Cut grass must not pack in above a mower's spinning disc. Design the still cover between the disc and the motor's carrier.

Take z from the blades' underside, on the disc's axis.
- The carrier's flat underside is at z 19, 60 mm across. On a 34 mm circle it has four M4 screws. Two already hold the motor, their heads 8 mm wide and reaching down to z 15.9. The other two, opposite each other, are yours.
- The turning hub has a flange 37 mm across up to z 8, then a 15 mm collar up to z 18.4.
- Three blades pivot at radius 80 on screws with 13 mm heads, whose tops are at z 3.3. To change a blade its screw must rise at least 10.7 mm and come out, with disc and cover in place.

The disc is 180 mm across and turns at 2,700 rpm in wet grass. 20,000 a year are needed.

The guard is a shallow PP dish, 192 mm across, so it covers the 180 mm disc. PP sheds wet grass and tolerates knocks. Its plate is 2.6 mm thick, from z 14 to 16.6, and its rim hangs down to z 8.

Round the hub's collar the bore leaves 0.7 to 0.9 mm, and a short sleeve reaches down to 2 mm above the hub's flange. Grass would have to turn two corners to reach the shaft.

A blade screw that rises 10.7 mm brings its head to z 14, right against the plate. A slot 15 mm wide, open through the rim, therefore lets the 13 mm head pass. One slot serves all three screws, as the disc can be turned.

A ring and two pads stand up to the carrier at z 19. Two 9.4 mm holes clear the motor's screw heads, and two 4.4 mm holes take the guard's own screws.

The part in CadQuery (millimetres):

```python
"""Guard. Through the slot in its rear edge a blade's screw lifts out, with the disc in place."""

import math
import cadquery as cq

PIVOT_R = 80
GUARD_R, GUARD_Z, GUARD_SLOT = 96, 15, 15
CARRIER_Z = 19
CARRIER_D = 60
CUTTER_PCD = 34


def tan(degrees):
    return math.tan(math.radians(degrees))


def polar(radius, degrees):
    return radius * math.cos(math.radians(degrees)), radius * math.sin(math.radians(degrees))


def motor_screws(pcd):
    return [polar(pcd / 2, a) for a in (45, 225, 135, 315)]


def guard_slot():
    x0, x1 = PIVOT_R - GUARD_SLOT / 2, GUARD_R + 9
    outline = cq.Sketch().rect(x1 - x0, GUARD_SLOT).vertices().fillet(7)
    return (
        cq.Workplane("XY", origin=((x0 + x1) / 2, 0, GUARD_Z - 8))
        .placeSketch(outline)
        .extrude(11, taper=-3)
    )


z, holes = GUARD_Z, motor_screws(CUTTER_PCD)

guard = (
    cq.Workplane("XZ")
    .polyline([
        (8.4, z - 5), (10.4, z - 5), (10.6, z - 1), (GUARD_R - 4, z - 1),
        (GUARD_R - 2.4, z - 7), (GUARD_R, z - 7), (GUARD_R - 2, z + 1.6), (8.2, z + 1.6),
    ])
    .close()
    .revolve(360, (0, 0, 0), (0, 1, 0))
)
# the inner corner under the rim, then the rim's top edge
guard = guard.edges("%CIRCLE").edges(cq.selectors.RadiusNthSelector(4)).fillet(2)
guard = guard.faces(">Z").edges(cq.selectors.RadiusNthSelector(-1)).fillet(4)

height = CARRIER_Z - (z + 1)
ring = (
    cq.Workplane("XY", origin=(0, 0, z + 1))
    .circle((CARRIER_D - 3) / 2)
    .circle((CARRIER_D - 7) / 2)
    .extrude(height)
)
pegs = (
    cq.Workplane("XY", origin=(0, 0, z + 1))
    .pushPoints(holes[2:])
    .circle(8.6 / 2 + height * tan(1))
    .extrude(height, taper=1)
)
guard = guard.union(ring).union(pegs)

top = cq.Workplane("XY", origin=(0, 0, CARRIER_Z))
guard = guard.copyWorkplane(top).pushPoints(holes[:2]).hole(9.4)
guard = guard.copyWorkplane(top).pushPoints(holes[2:]).hole(4.4)

result = guard.cut(guard_slot())
```
